On the rear of a battery module, a breaker and two cable ports need a cover that keeps fingers and tools off the terminals. Datum: middle of the cover on the wall's outer face; x sideways, y out, z up, mm.
- M3 threads in the wall at (±116, ±27.5).
- Two connector housings lie on the wall at z 0, each 36 high and 16 deep, with mouths facing outwards at x ±121. Cables plug in from the sides.
- The breaker fills y 3 to 20.5 and is 81 wide from z −35 up to z 15; above, its nose is 45 wide up to z 33. It needs an end stop at its outer side.
- Its lever turns about z 29, 11 long, 28 degrees to each side, and is worked from above.
- Air vents begin at x ±145. The case spans z −39 to 47. Depth at most 30.
- 1,000 a year.

The breaker sets the depth: it ends at 20.5 mm, and with 0.3 mm of play and a 1.2 mm back the box is 22 mm deep. So the back doubles as the breaker's end stop. I fold the box from 1.2 mm DC01, 214 x 74 mm, with 14 mm feet at the ends for the four screws. The feet end level with the port mouths and stay clear of the vents.

Each end wall and foot is cut out round its housing with 0.6 mm above and below, so the port looks out and nothing else shows.

The top has a notch 63 mm wide for lever and thumb. Left plain, it would open onto the breaker's terminals, so a flap slopes down from each end of the notch to 0.6 mm from the nose.

The blank is laser cut. Feet and flaps are folded first, then the walls, and the box is powder coated.

The model, in CadQuery:

```python
"""Port box. y = 0 lies on the rear wall."""

from math import radians, sqrt, tan
import cadquery as cq

T = 1.2
MID, BEND, ROUND = T / 2, 2 * T, 4  # middle of the sheet, outside radius of a bend, radius of the feet's corners
CLEAR = {3: 3.6, 4: 4.8, 5: 5.3}  # screw holes by thread size; that for M3 has room for the coat
BOX_W = 214
BOX_H = 74
BOX_D = 22
BOX_FOOT = 14
BOX_NOTCH = 63
BOX_SCREWS = (232, 55)
HOUSING = (48, 36, 16)
PORT_X = BOX_W / 2 + BOX_FOOT
BREAKER_NOSE = 45
BOTH = (-1, 1)

x, z, notch, nose = BOX_W / 2 - MID, BOX_H / 2 - MID, BOX_NOTCH / 2 - 2, BREAKER_NOSE / 2 + 1

# front, side wall and foot
box = (
    cq.Workplane("XY")
    .moveTo(0, BOX_D)
    .lineTo(BOX_W / 2 - BEND, BOX_D)
    .tangentArcPoint((BEND, -BEND))
    .lineTo(BOX_W / 2, BEND)
    .tangentArcPoint((T, -T))
    .lineTo(PORT_X, T)
    .lineTo(PORT_X, 0)
    .lineTo(BOX_W / 2 + T, 0)
    .tangentArcPoint((-BEND, BEND))
    .lineTo(BOX_W / 2 - T, BOX_D - BEND)
    .tangentArcPoint((-T, T))
    .lineTo(0, BOX_D - T)
    .close()
    .extrude(BOX_H / 2 - BEND, both=True)
    .edges("|Y and >X")
    .fillet(ROUND)
)

# front, top and bottom
cover = (
    cq.Workplane("YZ")
    .moveTo(0.5, -BOX_H / 2)
    .lineTo(BOX_D - BEND, -BOX_H / 2)
    .tangentArcPoint((BEND, BEND))
    .lineTo(BOX_D, BOX_H / 2 - BEND)
    .tangentArcPoint((-BEND, BEND))
    .lineTo(0.5, BOX_H / 2)
    .lineTo(0.5, BOX_H / 2 - T)
    .lineTo(BOX_D - BEND, BOX_H / 2 - T)
    .tangentArcPoint((T, -T))
    .lineTo(BOX_D - T, BEND - BOX_H / 2)
    .tangentArcPoint((-T, -T))
    .lineTo(0.5, T - BOX_H / 2)
    .close()
    .extrude(BOX_W / 2 - BEND)
)

port = (
    cq.Workplane("XY")
    .box(PORT_X - x + BEND, HOUSING[2] + 0.5, HOUSING[1] + 1.2, centered=(False, False, True))
    .translate((x - BEND, 0, 0))
)

# for the breaker's lever
lever = (
    cq.Workplane("XY")
    .box(BOX_NOTCH / 2, BOX_D, BEND, centered=False)
    .translate((0, 0, BOX_H / 2 - BEND))
)

# flap over the breaker's terminal, bent by 45 degrees
s = sqrt(0.5)
bend = notch + (T + MID) * tan(radians(45 / 2))
tip = z - notch + nose
flap = (
    cq.Workplane("XZ")
    .moveTo(BOX_NOTCH, BOX_H / 2)
    .lineTo(bend, BOX_H / 2)
    .tangentArcPoint((-BEND * s, BEND * s - BEND))
    .lineTo(nose - MID * s, tip + MID * s)
    .lineTo(nose + MID * s, tip - MID * s)
    .lineTo(bend - T * s, BOX_H / 2 - BEND + T * s)
    .tangentArcPoint((T * s, T - T * s))
    .lineTo(BOX_NOTCH, BOX_H / 2 - T)
    .close()
    .extrude(-(BOX_D - BEND - 0.5))
    .translate((0, 0.5, 0))
)

screws = (
    cq.Workplane("XZ")
    .pushPoints([(BOX_SCREWS[0] / 2, u * BOX_SCREWS[1] / 2) for u in BOTH])
    .circle((CLEAR[3] + 0.4) / 2)
    .extrude(2 * T, both=True)
)

result = (
    box.union(cover)
    .cut(port)
    .cut(lever)
    .union(flap)
    .cut(screws)
    .mirror("YZ", union=True)
)
```
